A worm gearbox with a hollow output drives a toothed-belt pulley that hangs below it. This part joins the two. Nothing supports the pulley from underneath.

Heights are from the pulley's upper face:
- The aluminium pulley reaches down to −40 mm. Its bore is 25 mm, chamfered 1 mm at both ends, with a DIN 6885 keyway 8 mm wide.
- The gearbox's hollow shaft runs from +30 to +118 mm, with the same bore, chamfers and keyway width.
- A mounting plate lies between +20 and +30 mm, with a 44 mm hole.

Duty:
- Torque 52 N m rated, 79 N m at peak, reversing each cycle.
- Belt pull 2.0 kN sideways, at the pulley's mid-height.
- The pulley must keep its height and must not work loose or drop.
- It must come off from below without opening the gearbox.

Twenty a year.

The bores fix 25 mm at both ends; what is open is how to space and hold the two hubs. A 32 mm collar, 30 mm long, fills the gap between them. It passes the plate's 44 mm hole with 6 mm all round, and each hub seats on one of its faces.

The shaft is 156 mm long. Each end stops 1 mm inside its hub, so a washer under an M8 end screw clamps the hub and not the shaft. Undoing the lower screw releases the pulley downwards. Both screws go in with medium thread-locker, as the drive reverses and the pulley hangs on them.

The worst section is where the 25 mm journal enters the gearbox, 50 mm from the belt's pull. Bending is 100 N m, or 65 MPa; peak torque adds 26 MPa of shear. The bending reverses with every turn, and a sharp corner at the collar's root would raise it about 2.5 times, to 163 MPa, where turned C45 bears some 230 MPa: a factor of only 1.4 before the shear is added. So both roots of the collar have a radius of 0.8 mm, which the hubs' 1 mm chamfers clear. That brings the bending down to about 1.9 times, or 124 MPa, and the factor up to 1.85, again before the shear.

Keyways are 32 mm long in the pulley and 70 mm in the gearbox, 4 mm deep. The short key presses on the aluminium with about 88 MPa at peak. The shaft is turned from bar, then keyed and blackened.

CAD program (FreeCAD, mm):

```python
"""Pulley shaft."""

import FreeCAD as App
import Part
from FreeCAD import Vector

PITCH = {4: 0.7, 5: 0.8, 6: 1, 8: 1.25, 10: 1.5, 12: 1.75, 16: 2}
KEY = {25: (8, 7, 4), 35: (10, 8, 5)}  # DIN 6885 by shaft: width, height, depth in the shaft
END_THREAD = {8: 19, 10: 23}  # depths of the tapped holes in the ends of rods and shafts
TRAVERSE_DRIVE = (50, 88, 25, 85, 138, 105, 300, True)
HUB_KEY = 32
DRIVE_KEY = 70
PULLEY_W = 40
DRIVE_COLLAR = (32, 30)
COLLAR_ROOT_R = 0.8  # clears the 1 mm chamfers of the hubs' bores
UP = Vector(0, 0, 1)
DOWN = Vector(0, 0, -1)


def blind_threads(shape, d, depth, z, inward):
    """Tapped holes, with the tap drill three pitches deeper."""
    start = Vector(0, 0, z)
    shape = shape.cut(Part.makeCylinder(d / 2, depth, start, inward))
    return shape.cut(Part.makeCylinder((d - PITCH[d]) / 2, depth + 3 * PITCH[d], start, inward))


def turned(profile):
    """Revolves an outline of (radius, z) about z."""
    points = [Vector(r, 0, z) for r, z in profile]
    half = Part.Face(Part.makePolygon(points + points[:1]))
    return half.revolve(Vector(0, 0, 0), UP, 360)


def keyway(d, middle, length):
    """A round-ended keyway on the +x side of a shaft along z."""
    width, _, depth = KEY[d]
    x = d / 2 - depth
    r = width / 2
    low = middle - length / 2 + r
    high = middle + length / 2 - r
    slot = Part.Wire([
        Part.LineSegment(Vector(x, r, low), Vector(x, r, high)).toShape(),
        Part.Arc(Vector(x, r, high), Vector(x, 0, high + r), Vector(x, -r, high)).toShape(),
        Part.LineSegment(Vector(x, -r, high), Vector(x, -r, low)).toShape(),
        Part.Arc(Vector(x, -r, low), Vector(x, 0, low - r), Vector(x, r, low)).toShape(),
    ])
    return Part.Face(slot).extrude(Vector(depth + 1, 0, 0))


PULLEY_SHAFT_Z = (1 - PULLEY_W, DRIVE_COLLAR[1] + TRAVERSE_DRIVE[1] - 1)
PULLEY_SHAFT_PROFILE = [(0, PULLEY_SHAFT_Z[0]), (11.5, PULLEY_SHAFT_Z[0]), (12.5, PULLEY_SHAFT_Z[0] + 1), (12.5, 0), (DRIVE_COLLAR[0] / 2, 0),
                        (DRIVE_COLLAR[0] / 2, DRIVE_COLLAR[1]), (12.5, DRIVE_COLLAR[1]), (12.5, PULLEY_SHAFT_Z[1] - 1), (11.5, PULLEY_SHAFT_Z[1]), (0, PULLEY_SHAFT_Z[1])]
PULLEY_KEYWAYS = [(-PULLEY_W / 2 + 0.5, HUB_KEY), (DRIVE_COLLAR[1] + TRAVERSE_DRIVE[1] / 2, DRIVE_KEY)]

part = turned(PULLEY_SHAFT_PROFILE)
journal_edges = sorted([e for e in part.Edges if isinstance(e.Curve, Part.Circle) and abs(e.Curve.Radius - 12.5) < 1e-6],
                       key=lambda e: e.CenterOfMass.z)
part = part.makeFillet(COLLAR_ROOT_R, journal_edges[1:3])  # the two at the collar; the outer ones belong to the end chamfers
for middle, length in PULLEY_KEYWAYS:
    part = part.cut(keyway(25, middle, length))
part = blind_threads(part, 8, END_THREAD[8], PULLEY_SHAFT_Z[0], UP)
part = blind_threads(part, 8, END_THREAD[8], PULLEY_SHAFT_Z[1], DOWN)

result = part
Part.show(result)
```
